A coloured apron for the left flank of a mobile robot: it hides the gap to the ground and the screws of the body, and staff take it off by hand.

x is from the centre, y rearward, z from the ground. The body behind it is at x 382 back to y 205. Forward of y 10 it curves in with radii of 1,146, 246 and 616 through 15°, 45° and onward. Further back, a box at x 376 continues to y 444; cover the seam between the two.

The body has a crease that the apron's top should follow, at (y, z): (240, 192), (120, 182), (10, 168), (−90, 152), (−189, 134), (−288, 115), (−400, 91), (−439, 85).

Four holding blocks, 30 mm wide, meet its inside at y 250, 70, −238 and −490, z 27 to 37. A scanner takes x ±57 at the front. A 60 GHz safety radar at y −70, z 83 to 133, looks out through the body and the apron.

Ramps are 1:12, and the front wheels touch at y −252. 50 a year.

The flank curves in plan only, so a flat sheet can follow it. I laser-cut 3 mm ABS and bend it hot over a form; at 50 a year one simple form is enough. ABS takes paint, gives when it is bumped, and is light to pull off. It also lets the radar through, which metal would blind, so the paint must hold no metal flake. The radar's range through body, apron and paint is still to be measured.

The inner face keeps 1 mm off the body, which puts the outside at x 386. In front the outer radii are 1,150, 250 and 620 mm. The apron ends at about x 61, beside the scanner.

The top edge runs about 1.5 mm below the body's crease, so it reads as one line with it. Behind y 180 it runs nearly level while the crease still climbs, and is about 4 mm below it where the body ends. The rear edge sweeps from y 226 at the top to y 350 at the bottom, and covers the seam at y 205.

The lower edge is at z 27, level with the holding blocks' undersides. The front end, at y −506, is 254 mm ahead of the wheels' contact. A ramp rises 254/12 = 21 mm there, so 6 mm remain.

The part in CadQuery (millimetres):

```python
"""Skirt left."""

from math import atan2, cos, degrees, dist, radians, sin
import cadquery as cq

HALF_WIDTH, PLAN_START = 386, 10
PLAN = ((1150, 15), (250, 45), (620, 26))  # the skirts' plan from PLAN_START forward: radius and angle of each arc
BODY_ROWS = ((-370, -40, -26, 429, -4, 411, 193), (-230, -40, -26, 424, -4, 408, 192), (-110, -41, -27, 414, -4, 399, 182), (0, -42, -29, 402, -4, 386, 168),
             (100, -44, -29, 389, -3, 366, 152), (200, -44, -27, 374, 2, 341, 134), (301, -43, -22, 358, 13, 311, 115), (367, -43, -18, 347, 28, 285, 101),
             (432, -44, -16, 339, 46, 257, 91), (497, -44, -16, 335, 60, 232, 85), (573, -44, -17, 334, 66, 213, 82), (660, -44, -18, 335, 68, 202, 81),
             (778, -42, -17, 337, 68, 197, 81))
SKIRT_T, SKIRT_Z, SKIRT_END = 3, 27, 680
SKIRT_EDGE = ((350, SKIRT_Z), (323, 72), (282, 126), (226, 186))


def even(rows, count, span):
    """Rows at even steps on smooth curves through the given ones; span gives the distance between two rows."""
    steps = [span(a, b) for a, b in zip(rows, rows[1:])]
    rates = [[(v - u) / h for u, v in zip(a, b)] for a, b, h in zip(rows, rows[1:], steps)]
    slopes = [rates[0], *([2 * p * q / (p + q) if p * q > 0 else 0 for p, q in zip(a, b)] for a, b in zip(rates, rates[1:])), rates[-1]]
    marks, out = [sum(steps[:i]) for i in range(len(steps) + 1)], []
    for i in range(count):
        s = marks[-1] * i / (count - 1)
        k = min(sum(mark <= s for mark in marks), len(steps)) - 1
        t, h = (s - marks[k]) / steps[k], steps[k]
        out.append([(1 + 2 * t) * (1 - t) ** 2 * a + t * (1 - t) ** 2 * h * p + t * t * (3 - 2 * t) * b + t * t * (t - 1) * h * q
                    for a, b, p, q in zip(rows[k], rows[k + 1], slopes[k], slopes[k + 1])])
    return out


def faired(rows, passes):
    for _ in range(passes):
        rows = [rows[0], *([(u + 2 * v + w) / 4 for u, v, w in zip(*three)] for three in zip(rows, rows[1:], rows[2:])), rows[-1]]
    return rows


def station(s, out=0.0):
    """The place at the distance s along the plan, moved out by `out`."""
    x, y, heading = HALF_WIDTH + out, PLAN_START - min(s, 0), radians(-90)
    for r, angle in PLAN:
        e = heading - radians(min(angle, degrees(max(s, 0) / r)))
        x, y = x - (r + out) * (sin(e) - sin(heading)), y + (r + out) * (cos(e) - cos(heading))
        heading, s = e, s - r * radians(angle)
    return x, y


def body_rows():
    return faired(even(BODY_ROWS, 47, lambda a, b: b[0] - a[0]), 2)[::2]


# The bent sheet: along its outer face, then back along the inner one
back = SKIRT_EDGE[0][0] + 5
joints = [sum(r * radians(angle) for r, angle in PLAN[:i]) for i in range(len(PLAN))] + [SKIRT_END]
arcs = list(zip(joints, joints[1:]))

sheet = cq.Workplane("XY").moveTo(HALF_WIDTH - SKIRT_T, back).lineTo(HALF_WIDTH, back).lineTo(*station(0))
for a, b in arcs:
    sheet = sheet.threePointArc(station((a + b) / 2), station(b))
sheet = sheet.lineTo(*station(SKIRT_END, -SKIRT_T))
for a, b in reversed(arcs):
    sheet = sheet.threePointArc(station((a + b) / 2, -SKIRT_T), station(a, -SKIRT_T))
sheet = sheet.close().extrude(250, both=True)

# The side view, with an arc that leaves the top edge at a slope of 0.05
top = [(station(r[0])[1], r[6] - 1.5) for r in body_rows() if -200 < r[0] < 540]
(y0, z0), (y1, z1) = top[0], SKIRT_EDGE[-1]
start, chord = atan2(0.05, 1), atan2(z1 - z0, y1 - y0)
reach = dist(top[0], SKIRT_EDGE[-1]) / 2 / cos((start - chord) / 2)
middle = (y0 + reach * cos((start + chord) / 2), z0 + reach * sin((start + chord) / 2))

outline = (
    cq.Workplane("YZ")
    .moveTo(*SKIRT_EDGE[0])
    .spline(SKIRT_EDGE)
    .threePointArc(middle, top[0])
    .spline(top)
    .lineTo(-520, BODY_ROWS[-1][6] - 3)
    .lineTo(-520, SKIRT_Z)
    .close()
    .extrude(400, both=True)
)

result = sheet.intersect(outline)
```
